- Seals the service panel of a cabinet that must hold 500 Pa and is gassed with disinfectant.
- Datum: centre of the service opening, 1128 mm wide and 610 mm high.
- The panel measures 1176 × 658 mm and is centred on the opening.
- Shouldered screws, 7 mm across, hold the panel 4 mm off the frame. They sit 12 mm outside the opening's edge: nine along the top and nine along the bottom, from x = -500 to 500 every 125 mm, and five up each side, from y = -250 to 250 every 125 mm.
- Two 5 mm pins, on which the panel hangs, stand in the top row at x = ±310.
- The panel comes off at each filter change, and the seal must stay with it.
- 2,000 a year.

The gap is fixed at 4 mm, so the free thickness sets the squeeze. Neoprene sponge 6 mm thick is compressed by 33%, which takes up unevenness in the frame and still springs back when the panel is removed. Closed cells keep the gas in.

The gasket fills the whole 24 mm overlap between panel and opening. Screws and pins pass through 8 mm holes in the middle of that band, which leaves 8 mm of foam on both sides of each hole: wider than the foam is thick, so the webs neither tear nor fold in handling.

It is one closed frame, cut by a steel-rule die. Four strips would waste less foam but would add four joints that can leak. The corners have 4 mm radii, and the back is glued to the panel.

The model, in FreeCAD:

```python
"""Panel gasket. The centre of the service opening, the brief's datum, lies at x = 0, y = 1135; y runs up the panel."""

import FreeCAD as App
import Part
from FreeCAD import Vector

FOAM = 6
SIDES = (-1, 1)  # left, right
OPENING_X = 564
OPENING_V = (830, 1440)
PANEL_LAP = 24
PANEL_PINS = [(s * 310, OPENING_V[1] + PANEL_LAP / 2) for s in SIDES]  # the unscrewed panel hangs on them
PANEL_SCREWS = [(x, v) for x in range(-500, 501, 125) for v in (OPENING_V[0] - PANEL_LAP / 2, OPENING_V[1] + PANEL_LAP / 2)] + \
               [(s * (OPENING_X + PANEL_LAP / 2), v) for s in SIDES for v in range(885, 1386, 125)]


def patch(x0, y0, x1, y1):
    """Makes a block of foam between two corners."""
    return Part.makeBox(x1 - x0, y1 - y0, FOAM, Vector(x0, y0, 0))


def circles(d, places):
    return [Part.makeCylinder(d / 2, FOAM, Vector(x, y, 0)) for x, y in places]


gasket = patch(-OPENING_X - PANEL_LAP, OPENING_V[0] - PANEL_LAP, OPENING_X + PANEL_LAP, OPENING_V[1] + PANEL_LAP)
gasket = gasket.cut(patch(-OPENING_X, OPENING_V[0], OPENING_X, OPENING_V[1]))
gasket = gasket.makeFillet(4, [e for e in gasket.Edges if e.BoundBox.ZLength > FOAM / 2])
gasket = gasket.cut(circles(8, PANEL_SCREWS + PANEL_PINS))

result = gasket
Part.show(result)
```
